Needed: 600 a year, two per sideboard. The rail runs below one doorway, closes the gap under the door, gives it something to shut against and helps to carry the floor's front edge.

Datum: the rail's centre, front face.
- Uprights on both sides, 300 mm apart, their front faces level with the datum. The one at the middle of the case is 30 mm thick, the one that carries the hinges 75 mm; mortises 10 mm wide, 50.2 mm tall and at least 22 mm deep, centred on the datum height and 15 mm back.
- In front, the case's front rail touches it up to +10 mm. It accepts 4 mm screws at −25 mm, 60 mm either side of centre, to a depth of 20 mm.
- The door's lower edge is at +25 mm. A 7 mm buffer is centred at +34 mm.
- The floor's upper face is at +40 mm, and its front edge touches the back of this rail.
- A bearer for the floor lies against the back. Its 4 mm screws arrive at −7 mm, 100 mm either side of centre, and reach 20 mm in.
- Load through the bearer: 75 N down.

The height adds up from what the rail must cover: 50 mm lapped behind the front rail, 15 mm seen below the door and 15 mm behind it, 80 mm in all. The upper edge is then flush with the floor, so crumbs sweep out. The thickness is 30 mm, flush with the middle upright front and back. The hinge upright is flush in front and runs 45 mm further back.

I make it from planed ash, with tenons 9.8 × 50 mm and 20 mm long. They leave 15 mm shoulders above and below, which hide the mortises.

Two 4.5 mm holes, countersunk from behind, take 50 mm screws into the front rail. Two pilots, 2.8 mm wide and 21 mm deep, take the bearer's screws and stop 9 mm short of the front face. The two pairs differ in height by 18 mm and in place by 40 mm, so no screw meets another. A drilling jig sets all four.

CAD program (CadQuery, mm):

```python
"""Lower stop rail. Rail of the inner frame, about its middle; the lower ones carry the front ledger."""

import cadquery as cq

DEPTH = 450
OVERHANG = 5
POST = 35
ARRIS_R = 1
CASE_Y = DEPTH / 2 - OVERHANG
INNER_Y = CASE_Y - POST
FIT = 0.2
RECESS = 9
PANEL_T = 6
TENON_T = 10
OPENING_W, OPENING_H, INSIDE_DEPTH = 300, 250, 360
FLOOR_Z = 215
SHELF_T = 20
STOP_H, STOP_TENON_H, STOP_TENON_L = 80, 50, 20
BACK_Y = CASE_Y - RECESS - PANEL_T
FRAME_Y = BACK_Y - INSIDE_DEPTH
FRAME_T = INNER_Y + FRAME_Y
SHELF_Z = FLOOR_Z + OPENING_H
MID_Z = SHELF_Z + SHELF_T / 2
STOP_OFF = MID_Z - FLOOR_Z + STOP_H / 2
SIDES = (-1, 1)
SCREW_D = 4
PILOT_D = 2.8
CLEAR_D = 4.5
PILOT_DEEP = 21
FRAME_SCREW_PITCH, FRAME_SCREW_OFF = 120, 25  # from the middle of a stop rail
LEDGER_SCREW_PITCH, LEDGER_SCREW_Z = 200, 168


def stop_rail_holes(lower):
    """Where the frame screws pass through a stop rail, and where the ledger's screws enter it."""
    # (z, x) on the rail's +Y face
    clear = [(-FRAME_SCREW_OFF if lower else FRAME_SCREW_OFF, k * FRAME_SCREW_PITCH / 2) for k in SIDES]
    pilots = [(LEDGER_SCREW_Z - MID_Z + STOP_OFF, k * LEDGER_SCREW_PITCH / 2) for k in SIDES if lower]
    return clear, pilots


lower = True

clear, pilots = stop_rail_holes(lower)

rail = (
    cq.Workplane("XY")
    .box(OPENING_W, FRAME_T, STOP_H)
    .edges("|X")
    .fillet(ARRIS_R)
    .union(cq.Workplane("XY").box(OPENING_W + 2 * STOP_TENON_L, TENON_T - FIT, STOP_TENON_H))
    .copyWorkplane(cq.Workplane("ZX", origin=(0, FRAME_T / 2, 0)))
    .pushPoints(clear)
    .cskHole(CLEAR_D, 2 * SCREW_D, 90)
)
if pilots:
    rail = rail.pushPoints(pilots).hole(PILOT_D, PILOT_DEEP)

result = rail
```
